- Covers the sockets, cables and backup battery on top of a ceiling-hung robot.
- Datum: robot axis and top of its steel plate.
- Fixing: M5 threads at (58, −62), (113, 66) and (−26.5, 102).
- Motor cap beside it: a cone of 106 at the foot and 96 at the top, 91 high. The gap should look even.
- Socket panel: 110 wide, 60 high, middle x = 40, outer face y = 114. It is wired before the hood goes on from above.
- Battery lid: 56 × 34, on the front at x = 11.5, 20 up, near y = −90. Its cell needs a 32 × 24 window; two M3 inserts, 44 apart, take 4.5 holes.
- Room: R250, and 125 high.
- No load but knocks; flame rating V0. 200 a year.

The hood has to wrap round a cone, drop over wired sockets and carry its own screw ears. Moulding gives all that in one shell of 2.5 mm, in PC-ABS V0. 

The body is 68 high, with a nose of 85 in front for the battery. The wall of the nose's sloping front grows gradually from 2.5 at its foot to 3.3 at its top. Walls have at least 1° of draft. Outside corners are R2.5 and inside ones R1.25.

The back has a doorway, open below, 109 wide at the foot and 56 high. The hood therefore drops past the wired sockets, and the panel closes the opening from behind.

The edge round the cap leans 3.5°, because the two mould halves shut on each other there. The gap is 1 mm at the foot and about 0.5 at the top.

The battery window and its two insert holes face forward, across the mould's opening, so a slide cores them.

The part in CadQuery (millimetres):

```python
"""Connector hood."""

import math
import cadquery as cq


def polar(radius, angle):
    return radius * math.cos(math.radians(angle)), radius * math.sin(math.radians(angle))


CLEARANCE = {3: 3.4, 4: 4.5, 5: 5.5, 6: 6.6, 8: 9, 10: 11, 12: 13, 16: 17.5}
COVER_DRAFT = 1
COVER_SLOPE = math.tan(math.radians(COVER_DRAFT))
CAP_R = 53
CAP_H = 91
SHELL_T = 2.5
CAP_EAR_W = 13
CAP_EAR_T = 3
NOSE_H, NOSE_KNEE = 85, 38
HOOD_EDGE, HOOD_COVE = SHELL_T, SHELL_T / 2  # radii of the outside and inside corners
NOSE_X, NOSE_TOP_X, NOSE_Y, NOSE_TOP_Y = (-21, 42), (-13, 39), -90, -68
HOOD_H, HOOD_BACK = 68, 118
BAY_R, BAY_LEAN = CAP_R + 1, 3.5  # the hood's edge round the cap, where the mould shuts on itself
HOOD_FOOT = [(20, -55), (73, -55), (106, -24), (106, HOOD_BACK), (-19.5, HOOD_BACK), (-19.5, 86), (20, 30)]
HOOD_ROOF = [(20, -48), (70, -48), (99, -20.76), (99, HOOD_BACK), (-19.5, HOOD_BACK), (-19.5, 86), (20, 30)]
HOOD_EARS = [((58, -62), 90), ((113, 66), 180), ((-26.5, 102), 0)]
HOOD_SCREWS = [at for at, _ in HOOD_EARS]
LID_X = 11.5
LID_Z = 20
LID_SCREW_SPAN = 44
LID_WINDOW = (32, 24)
LID_INSERT_D = 4.5
SOCKET_PANEL_X = 40
SOCKET_PANEL_W = 110
SOCKET_PANEL_H = 60


def hood_section(share, inset):
    """The outline of the low box at a share of its height."""
    points = [
        (a[0] + (b[0] - a[0]) * share, a[1] + (b[1] - a[1]) * share, share * HOOD_H)
        for a, b in zip(HOOD_FOOT, HOOD_ROOF)
    ]
    wire = cq.Wire.makePolygon([cq.Vector(*p) for p in points], close=True)
    if inset or share:
        wire = wire.offset2D(-inset - share * HOOD_H * COVER_SLOPE, "intersection")[0]
    return wire


def is_corner(edge):
    """Edges above the foot that reach outside the cap."""
    return edge.Center().z > 1 and max(math.hypot(v.X, v.Y) for v in edge.Vertices()) > CAP_R


def is_valley(edge):
    """Edges where the right side of the nose runs into the low box."""
    c = edge.Center()
    return 35 < c.x < 43 and -56 < c.y < 0 and c.z < HOOD_H + 1


def hood_body(inset):
    """A low faceted box round the right and the back of the cap, and a taller nose in front of it."""
    rise = (HOOD_H - inset) / HOOD_H
    (left, right), (top_left, top_right) = NOSE_X, NOSE_TOP_X
    front = [
        (left + inset, 0),
        (right - inset, 0),
        (top_right - inset, NOSE_H - inset),
        (top_left + inset, NOSE_H - inset),
    ]
    side = [
        (NOSE_Y + inset, 0),
        (-inset, 0),
        (-inset, NOSE_H - inset),
        (NOSE_TOP_Y + inset, NOSE_H - inset),
        (NOSE_Y + COVER_SLOPE * NOSE_KNEE + inset, NOSE_KNEE - inset / 4),
    ]
    nose = (
        cq.Workplane("XZ")
        .polyline(front)
        .close()
        .extrude(100)
        .intersect(cq.Workplane("YZ", origin=(-100, 0, 0)).polyline(side).close().extrude(200))
    )
    box = cq.Solid.makeLoft([hood_section(0, inset), hood_section(rise, inset)], True)
    ridge, valley = (HOOD_COVE, HOOD_EDGE) if inset else (HOOD_EDGE, HOOD_COVE)
    return (
        nose.union(cq.Workplane(obj=box))
        .edges()
        .filter(lambda e: is_corner(e) and not is_valley(e))
        .fillet(ridge)
        .edges()
        .filter(lambda e: is_corner(e) and is_valley(e))
        .fillet(valley)
    )


LID_SCREWS = [(-LID_SCREW_SPAN / 2, 0), (LID_SCREW_SPAN / 2, 0)]


def hood_bay(radius=BAY_R):
    """The room for the cap."""
    cone = cq.Solid.makeCone(radius, radius - CAP_H * math.tan(math.radians(BAY_LEAN)), CAP_H)
    return cq.Workplane(obj=cone).rotate((0, 0, 0), (0, 0, 1), 180)


def hood_doorway():
    """Open below, so that the hood drops over the wired sockets."""
    half, height = (SOCKET_PANEL_W - 1) / 2, SOCKET_PANEL_H - 4
    top_half = half - height / math.tan(math.radians(87))
    return (
        cq.Workplane("XZ", origin=(SOCKET_PANEL_X, HOOD_BACK + 2 * SHELL_T, 0))
        .polyline([(-half, 0), (half, 0), (top_half, height), (-top_half, height)])
        .close()
        .extrude(4 * SHELL_T)
    )


def lid_openings():
    return (
        cq.Workplane("XY", origin=(LID_X, NOSE_Y + COVER_SLOPE * LID_Z, LID_Z))
        .transformed(rotate=(90 - COVER_DRAFT, 0, 0))
        .box(*LID_WINDOW, 4 * SHELL_T)
        .pushPoints(LID_SCREWS)
        .cylinder(4 * SHELL_T, LID_INSERT_D / 2)
    )


hood = hood_body(0)
for (x, y), inward in HOOD_EARS:
    dx, dy = polar(CAP_EAR_W / 2, inward)
    ear = (
        cq.Workplane("XY")
        .center(x + dx, y + dy)
        .slot2D(2 * CAP_EAR_W, CAP_EAR_W, inward)
        .extrude(CAP_EAR_T)
    )
    hood = hood.union(ear)

# the straight edges, as long as an ear is wide, where the ears meet the walls
hood = (
    hood.edges()
    .filter(lambda e: abs(e.Center().z - CAP_EAR_T) < 0.1 and abs(e.Length() - CAP_EAR_W) < 0.1)
    .fillet(HOOD_COVE)
)

for hollow in (hood_body(SHELL_T), hood_bay(), hood_doorway(), lid_openings()):
    hood = hood.cut(hollow)

hood = hood.cut(
    cq.Workplane("XY").pushPoints(HOOD_SCREWS).circle(CLEARANCE[5] / 2).extrude(CAP_EAR_T)
)

result = hood
```
